The cover closes an alarm clock's back and draws case and works together. Depths run inwards from its outer face; x and y from the clock's axis, as seen from the front.

- Case recess: rounded square 80.8 mm across, sides R105.4, corners R24.4, 1.8 deep, with a flange behind it open to 78 mm.
- Works: posts at (±13, ±33.3), 5 mm in diameter at the root and tapered to 4.7 mm at the tip, end at depth 15.2. They take 2.2 x 9.5 mm screws, heads 4.2 mm, up to 70 N each.
- Knobs at (±16, 6): 11.7 mm across, with a 15 mm flange at depth 2.7 that must not pass.
- Switch at (0, 21): 5 x 3.5 mm, sliding 4 mm along x. Sounder at (0, 4), 9 mm across.
- Battery door, centred on y = −19: 18 mm wide from x = −27.5 to 30, its latch 11 mm wide to x = 33.9, and a lobe R8 at (0, −30). Its inner face lies at depth 1.8.
- 50,000 a year; no sliding cores.

All openings lie along one pull, so a moulded ABS plate suits. It is 1.8 mm thick, to finish flush in the recess, with 0.25 mm play round its edge.

Four wells take the screw heads down to floors 13.5 mm deep and 1.4 mm thick. At 70 N, the shear round a head is 70/(π x 4.2 x 1.4), or 3.8 MPa. The wells stop 0.3 mm short of the posts, so the screws clamp the case before the wells can bottom. Their ends fit 1 mm over the posts and line the cover up.

The knob holes are 13.3 mm across: free of the grips, but smaller than the flanges. The switch has a slot of 10.4 x 4.9 mm, and seven 1.6 mm holes let the sound out.

The door's opening follows its outline with 0.2 mm play, and 0.4 mm beside the latch. Four pads on the inner face reach under the door's long edges and stop it from being pushed in.

The model, in FreeCAD:

```python
"""Back cover. Drawn lying on its outer face."""

import FreeCAD as App
import Part
from FreeCAD import Vector
from math import hypot, radians, sqrt, tan

DRAFT = 1
PLATE = 1.8  # wall of the flat mouldings
WIDE_PLAY = 0.25
ROOT_R = 0.5  # in the inside corners of mouldings
WIDTH = 90
SIDE_R = 110
CORNER_R = 29
DEPTH = 37.5
COVER_INSET = 4.6
DIAL_DEPTH = 12.5
DIAL_T = 0.5
STEM_X = 16
STEM_Y = 6
SLIDER_Y = 21
SLIDER_W = 5
SLIDER_H = 3.5
SLIDER_TRAVEL = 4
SOUNDER_Y = 4
BAY_Y = -19
POST_X = 13
POST_Y = 33.3
POST_D = 5
POST_H = 7.5
WELL_D, WELL_WALL, WELL_FLOOR, SCREW_HOLE = 5, 1.2, 1.4, 2.6
DRAW, SPIGOT_H = 0.3, 1  # the wells stop so far short of the posts until the screws draw them, and fit over their ends
SOUND_HOLE, SOUND_R = 1.6, 3.4
CONTROL_PLAY = 0.7  # round the slider and the knobs
PAD_X, PAD_L, PAD_W, PAD_T = 22, 6, 2.4, 1.2  # the door rests on four pads
DOOR_START, DOOR_END, DOOR_W, DOOR_R = -27.5, 30, 18, 1.5
DOOR_PLAY = 0.2
LOBE_R, LOBE_Y = 8, -11  # a lobe of the door covers the place where a finger lifts the cell out
LATCH_W = 11
LATCH_T = 1.3
LATCH_SPAN = 5.2
KNOB_D = 11
KNOB_RIB_D = 0.9
CARRIER_DEPTH = DIAL_DEPTH + DIAL_T
SEAT_DEPTH = CARRIER_DEPTH + PLATE
WELL_H = DEPTH - SEAT_DEPTH - POST_H - DRAW
LATCH_START = DOOR_END - LATCH_T
LATCH_END = LATCH_START + LATCH_SPAN
POSTS = [(x, y) for y in (POST_Y, -POST_Y) for x in (-POST_X, POST_X)]
STEMS = [(-STEM_X, STEM_Y), (STEM_X, STEM_Y)]  # time, alarm


def outline(inset, z):
    """The case's rounded square at height z, so far inside the front edge."""
    centre = SIDE_R - WIDTH / 2  # of a side's arc, from the middle
    reach = SIDE_R - CORNER_R
    c = (sqrt(2 * reach**2 - centre**2) - centre) / 2  # centre of a corner's arc, in x and y
    # the side's arc runs into the corner's at (x, y)
    scale = (SIDE_R - inset) / hypot(c + centre, c)
    x, y = (c + centre) * scale - centre, c * scale
    side = WIDTH / 2 - inset
    corner = c + (CORNER_R - inset) / sqrt(2)
    # ends and middles of the arcs in turn
    points = [
        Vector(px, py, z)
        for px, py in (
            (x, -y), (side, 0),
            (x, y), (corner, corner),
            (y, x), (0, side),
            (-y, x), (-corner, corner),
            (-x, y), (-side, 0),
            (-x, -y), (-corner, -corner),
            (-y, -x), (0, -side),
            (y, -x), (corner, -corner),
            (x, -y),
        )
    ]
    return Part.Wire(
        [Part.Arc(*points[i:i + 3]).toShape() for i in range(0, len(points) - 1, 2)]
    )


def slab(inset, start, end, taper=DRAFT):
    """The rounded square from z = start to z = end, narrowing on the way."""
    wires = [outline(inset + abs(z - start) * tan(radians(taper)), z) for z in (start, end)]
    return Part.makeLoft(wires, True, True)


def drafted_pins(radius, height, z=0, taper=DRAFT):
    """A round pin at each post, narrowing upwards from z."""
    top = radius - height * tan(radians(taper))
    return [Part.makeCone(radius, top, height, Vector(x, y, z)) for x, y in POSTS]


def plate_block(length, width, x, y):
    """A block as thick as the plate, centred on (x, y)."""
    return Part.makeBox(length, width, PLATE, Vector(x - length / 2, y - width / 2, 0))


def round_corners(block, radius):
    """The block with its upright edges rounded."""
    upright = [edge for edge in block.Edges if edge.BoundBox.ZLength > PLATE / 2]
    return block.makeFillet(radius, upright)


def door_opening():
    """The cut-out in the back cover: the door's plate, latch and lobe, with play."""
    start = DOOR_START - DOOR_PLAY
    door_l = DOOR_END - DOOR_START + 2 * DOOR_PLAY
    latch_l = LATCH_END - DOOR_START + 2 * DOOR_PLAY
    door = round_corners(
        plate_block(door_l, DOOR_W + 2 * DOOR_PLAY, start + door_l / 2, BAY_Y),
        DOOR_R + DOOR_PLAY,
    )
    latch = plate_block(latch_l, LATCH_W + 4 * DOOR_PLAY, start + latch_l / 2, BAY_Y)
    lobe_r = LOBE_R + DOOR_PLAY
    lobe_end = BAY_Y + LOBE_Y
    a = Vector(-lobe_r, lobe_end, 0)
    b = Vector(-lobe_r, BAY_Y, 0)
    c = Vector(lobe_r, BAY_Y, 0)
    d = Vector(lobe_r, lobe_end, 0)
    lobe_wire = Part.Wire([
        Part.LineSegment(a, b).toShape(),
        Part.LineSegment(b, c).toShape(),
        Part.LineSegment(c, d).toShape(),
        Part.Arc(d, Vector(0, lobe_end - lobe_r, 0), a).toShape(),
    ])
    lobe = Part.Face(lobe_wire).extrude(Vector(0, 0, PLATE))
    return door.multiFuse([latch, lobe]).removeSplitter()


root = 2 * WELL_H * tan(radians(DRAFT))
cover = slab(COVER_INSET + WIDE_PLAY, PLATE, 0)

# screw wells
wells = drafted_pins((WELL_D + root) / 2 + WELL_WALL, WELL_H + DRAW + SPIGOT_H)
cover = cover.multiFuse(wells).removeSplitter()
well_roots = [
    edge
    for edge in cover.Edges
    if len(edge.Vertexes) == 1 and abs(edge.CenterOfMass.z - PLATE) < 0.01
]
cover = cover.makeFillet(ROOT_R, well_roots)
cover = cover.cut(drafted_pins((WELL_D + root) / 2, WELL_H - WELL_FLOOR))

# sockets for the carrier's posts
cover = cover.cut(drafted_pins(POST_D / 2, DRAW + SPIGOT_H, WELL_H, -DRAFT))
cover = cover.cut([Part.makeCylinder(SCREW_HOLE / 2, DEPTH, Vector(x, y, 0)) for x, y in POSTS])

# openings for door, knobs, slider and sound
knobs = [
    Part.makeCylinder((KNOB_D + KNOB_RIB_D) / 2 + CONTROL_PLAY, PLATE, Vector(x, y, 0))
    for x, y in STEMS
]
slider = round_corners(
    plate_block(
        SLIDER_W + SLIDER_TRAVEL + 2 * CONTROL_PLAY, SLIDER_H + 2 * CONTROL_PLAY, 0, SLIDER_Y
    ),
    CONTROL_PLAY,
)
sound_hole = Part.makeCylinder(SOUND_HOLE / 2, PLATE, Vector(0, SOUNDER_Y, 0))
sound = [sound_hole]
for i in range(6):
    hole = sound_hole.translated(Vector(SOUND_R, 0, 0))
    hole.rotate(Vector(0, SOUNDER_Y, 0), Vector(0, 0, 1), i * 60)
    sound.append(hole)
cover = cover.cut(door_opening()).cut(knobs).cut(slider).cut(sound)

# pads under the door
draw_in = PAD_T * tan(radians(DRAFT))
pads = []
for x in (-PAD_X, PAD_X):
    for y in (-DOOR_W / 2 - DOOR_PLAY, DOOR_W / 2 + DOOR_PLAY):
        # a wedge narrows along y, so it is stood up
        pad = Part.makeWedge(
            -PAD_L / 2, 0, -PAD_W / 2, -PAD_W / 2 + draw_in, -PAD_L / 2 + draw_in,
            PAD_L / 2, PAD_T, PAD_W / 2, PAD_W / 2 - draw_in, PAD_L / 2 - draw_in,
        )
        pad.rotate(Vector(0, 0, 0), Vector(1, 0, 0), 90)
        pad.translate(Vector(x, BAY_Y + y, PLATE))
        pads.append(pad)
cover = cover.multiFuse(pads).removeSplitter()

result = cover
Part.show(result)
```
